Assembly and repair of a painted steel cabinet go through its open back, which this removable panel closes. From the centre of the opening, 760 mm wide and 411 mm high, the surrounding tubes are 50 mm wide and flush outside, and the upper and lower ones have pilot holes for 3.5 mm tapping screws at 230.5 mm up and down, in the middle and 350 mm to each side. Seen with x to the machine's right, it also carries an air filter of 0.22 kg on two M4 screws 36 mm apart, centred at x = -120, 153.5 mm up, and lets a glue hose through a 28 mm grommet at x = -350, 168.5 mm up. The shop needs 200 a year.

Nothing heavy hangs on this panel. The filter weighs about 2 N and sits 52 mm below the upper tube, near the screws. Sheet of 1.2 mm is enough for both, and there are grommets to fit it, so the panel is laser-cut DC01 steel, left flat and powder coated to match the cabinet.

At 800 by 490 mm it laps the opening by 20 mm at the sides and 39.5 mm above and below. That covers the screw lines with 14.5 mm of edge beyond them, and still stops inside the frame's outline, where it can't be caught when the cabinet is rolled. The corners have a 5 mm radius for the same reason.

Six 4 mm holes clear the tapping screws, so once hose and air tubes are unplugged, the panel comes off with one screwdriver. The sides have no screws. The sheet may rattle there, which I accept for quicker access.

The model, in build123d:

```python
"""Back panel."""

from build123d import *

CUT = Mode.SUBTRACT
PZ = (0, 0, 1)


def grid(xs, ys):
    return [(x, y) for x in xs for y in ys]


def both(size, middle=0):
    return (middle - size, middle + size)


def level(z, points):
    return [(x, y, z) for x, y in points]


CLEAR = {3: 3.4, 4: 4.5, 5: 5.5, 6: 6.6, 8: 9}
SINK = 2.24  # ISO 10642 countersink, in diameters
CABINET_LOW = 111
CABINET_TOP = 622
TUBE = 50
BAY_H = CABINET_TOP - CABINET_LOW - 2 * TUBE
BAY_Z = (CABINET_LOW + CABINET_TOP) / 2
PANEL_T = 1.2
BACK_W, BACK_H, BACK_SCREW_XS = 800, 490, (-350, 0, 350)
GLUE_HOLE = (-350, 535)
GROMMET_D = 28
FILTER_AT, FILTER_PITCH = (-120, 520), 36


def rect(x, y, r=0, mode=Mode.ADD):
    """A rectangle between the given pairs of coordinates."""
    size = abs(x[1] - x[0]), abs(y[1] - y[0])
    with Locations((sum(x) / 2, sum(y) / 2)):
        RectangleRounded(*size, r, mode=mode) if r else Rectangle(*size, mode=mode)


def rods(points, way, d, length, mode=Mode.ADD):
    with Locations(*[Plane(p, z_dir=way) for p in points]):
        Cylinder(d / 2, length, align=(Align.CENTER, Align.CENTER, Align.MIN), mode=mode)


def holes(points, way, d, depth, bore=None, sink=None):
    """Holes from the points along way; bore is a counterbore's diameter and depth, sink the screw of a countersink."""
    rods(points, way, d, depth, CUT)
    if bore:
        rods(points, way, *bore, CUT)
    if sink:
        with Locations(*[Plane(p, z_dir=way) for p in points]):
            Cone(SINK * sink / 2, d / 2, (SINK * sink - d) / 2, align=(Align.CENTER, Align.CENTER, Align.MIN), mode=CUT)


def slab(x, y, z, r, mode=Mode.ADD):
    """A box with its upright corners rounded."""
    with BuildSketch(Plane.XY.offset(z[0]), mode=Mode.PRIVATE) as shape:
        rect(x, y, r)
    extrude(shape.sketch, z[1] - z[0], dir=PZ, mode=mode)


BACK_SCREWS = grid(BACK_SCREW_XS, both((BAY_H + TUBE) / 2))

with BuildPart() as panel:
    slab(both(BACK_W / 2), both(BACK_H / 2), (0, PANEL_T), 5)
    holes(level(0, BACK_SCREWS), PZ, 4, PANEL_T)
    holes(level(0, grid(both(FILTER_PITCH / 2, FILTER_AT[0]), [FILTER_AT[1] - BAY_Z])), PZ, CLEAR[4], PANEL_T)
    holes([(GLUE_HOLE[0], GLUE_HOLE[1] - BAY_Z, 0)], PZ, GROMMET_D, PANEL_T)

result = panel.part
```
